Sheet for the 30 mm long stator core of a slow wheel motor with the magnets outside. 3,000 cores are needed a year.

- Magnets: inner radius 51.5 mm, 30 poles; running gap 0.5 mm.
- Carrier inside the core: 59.92 mm across, bonded. A round key, 4 mm thick, is centred at radius 30 mm, 40° from the first peg.
- End insulators: three 2 mm pegs at radius 33.8 mm, 120° apart, each in line with a tooth.
- Winding: 27 coils, one a tooth, each of 16 turns of three 0.6 mm strands, with a 0.2 mm slot liner.
- Flux in a tooth: about 0.23 mWb over the full core length.
- Frequency: 30 Hz in normal running, 120 Hz at most.
- Peak torque: 21.5 N m.

The low frequency allows ordinary 0.5 mm electrical steel; thinner sheet would mean more strokes for little less loss. At 180,000 sheets a year a progressive die pays, and the strip's bonding varnish joins the stack without welds.

The teeth have parallel sides 5 mm apart. With 0.23 mWb through 5 × 30 mm they carry 1.5 T. The slots between them have about 65 mm² each, and two coil sides bring 27 mm² of copper, a fill of 42%. The tips spread to leave a slot mouth of 2.2 mm, through which the wire is laid.

The yoke is 6.5 mm deep. Half a tooth's flux needs only about 2.5 mm, so there is room for the 2.15 mm peg holes and the 4.1 mm key notch. All of them lie behind teeth, where the yoke is backed by metal.

Outside radius is 51 mm and bore 60 mm.

The model, in CadQuery:

```python
"""Lamination."""

from math import cos, radians, sin, tan
import cadquery as cq

TEETH = 27
CORE_R = 51
CORE_BORE_R = 30
SHEET = 0.5
TOOTH_W, SLOT_FLOOR, SLOT_TOP, TIP_ROOT, SLOT_MOUTH, SLOT_CORNER = 5, 36.5, 48.8, 49.8, 2.2, 0.5
PEGS = 3
PEG_R = 33.8
PEG_D = 2
PEG_PLAY = 0.15
PIN_D = 4
PIN_TURN = 40
PIN_PLAY = 0.1
TOOTH_PITCH = 360 / TEETH


def slope(angle):
    return tan(radians(angle))


def polar(r, angle):
    return r * cos(radians(angle)), r * sin(radians(angle))


def slot_corners(past=1):
    """A winding slot along +x, with parallel teeth on both sides; it ends `past` outside the core."""
    wall = lambda u: u * slope(TOOTH_PITCH / 2) - TOOTH_W / 2 / cos(radians(TOOTH_PITCH / 2))
    side = [(SLOT_FLOOR, wall(SLOT_FLOOR)), (SLOT_TOP, wall(SLOT_TOP)), (TIP_ROOT, SLOT_MOUTH / 2), (CORE_R + past, SLOT_MOUTH / 2)]
    return side + [(u, -v) for u, v in reversed(side)]


def toothed(inner, outer):
    corners = slot_corners()
    profile = (
        cq.Sketch()
        .polygon(corners + corners[:1])
        .vertices("<X or >Y or <Y")
        .fillet(SLOT_CORNER)
    )
    slot = cq.Workplane("XY").placeSketch(profile).extrude(SHEET).val()
    slots = (
        cq.Workplane("XY")
        .polarArray(0, TOOTH_PITCH / 2, 360, TEETH)
        .eachpoint(lambda loc: slot.moved(loc))
    )
    return cq.Workplane("XY").circle(outer).circle(inner).extrude(SHEET).cut(slots)


lamination = (
    toothed(CORE_BORE_R, CORE_R)
    .polarArray(PEG_R, 0, 360, PEGS)
    .circle((PEG_D + PEG_PLAY) / 2)
    .extrude(SHEET, combine="cut")
    .moveTo(*polar(CORE_BORE_R, PIN_TURN))
    .circle((PIN_D + PIN_PLAY) / 2)
    .extrude(SHEET, combine="cut")
)

result = lamination
```
